A small ionization gauge needs a vacuum wall round its electrodes, between the port flange and the header that carries the electrodes. Distances run back from the flange's inner shoulder.

- **Flange:** of 304L; the front end enters a 19.65 mm bore, 4 mm deep, and stops on the shoulder, whose opening is 18.4 mm. Behind this the flange is bored to 23 mm.
- **Header:** its Kovar lip faces forward at 38.5 mm, 18.4 mm inside and 19.6 mm outside. A 19.65 mm collar on it laps the envelope by 0.4 mm.
- **Inside:** live parts fill a 14.2 mm circle and need 1 mm of clearance. An earthed 17 mm shield at 36.2 to 36.5 mm must stay free.
- **Loads:** 1 bar from outside. Header, pin guard and electrodes, about 20 g, act 43 mm back; a 50 g knock makes that 10 N. No knock may let air in.
- **Surroundings:** high vacuum, 200 °C bake, traces of chlorine and fluorine compounds.
- **Quantity:** 3,000 a year.

A knock must never open this wall, so I rule out glass and use 304L stainless tube. It stands the bake and welds to both neighbours.

Seamless stock of 20 x 1 mm leaves an 18 mm bore, 1.9 mm clear of the live parts. It is sawn, then both ends are faced, turned to 19.6 mm and bored to 18.4 mm. Turning makes the fits independent of the stock's tolerance. It also leaves a 0.6 mm wall that matches the header's lip, so both sides of that seam melt alike.

Each thin end is 5 mm long: 4 mm enters the flange and 1 mm stays clear of its mouth. The two ends are the same, so the tube fits either way round.

The thin wall is strong enough. Outside air stresses it to 0.1 x 9.8 / 0.6 = 1.6 MPa. The knock bends it where it leaves the flange, with 10 x 39 / (π x 9.5² x 0.6) = 2.3 MPa, and its own mass adds less than 1 MPa.

The part in FreeCAD (millimetres):

```python
"""Envelope."""

import FreeCAD as App
import Part
from FreeCAD import Vector

TUBE_D = 20
TUBE_BORE = 18
TUBE_L = 38.5
END_D = 19.6
END_BORE = 18.4
END_L = 5
EDGE = 0.1


def sleeve(d, bore, length):
    tube = Part.makeCylinder(d / 2, length)
    return tube.cut(Part.makeCylinder(bore / 2, length))


envelope = sleeve(END_D, END_BORE, TUBE_L)
rims = [e for e in envelope.Edges if isinstance(e.Curve, Part.Circle)]
envelope = envelope.makeChamfer(EDGE, rims)
body = sleeve(TUBE_D, TUBE_BORE, TUBE_L - 2 * END_L)
envelope = envelope.fuse(body.translated(Vector(0, 0, END_L))).removeSplitter()

result = envelope
Part.show(result)
```
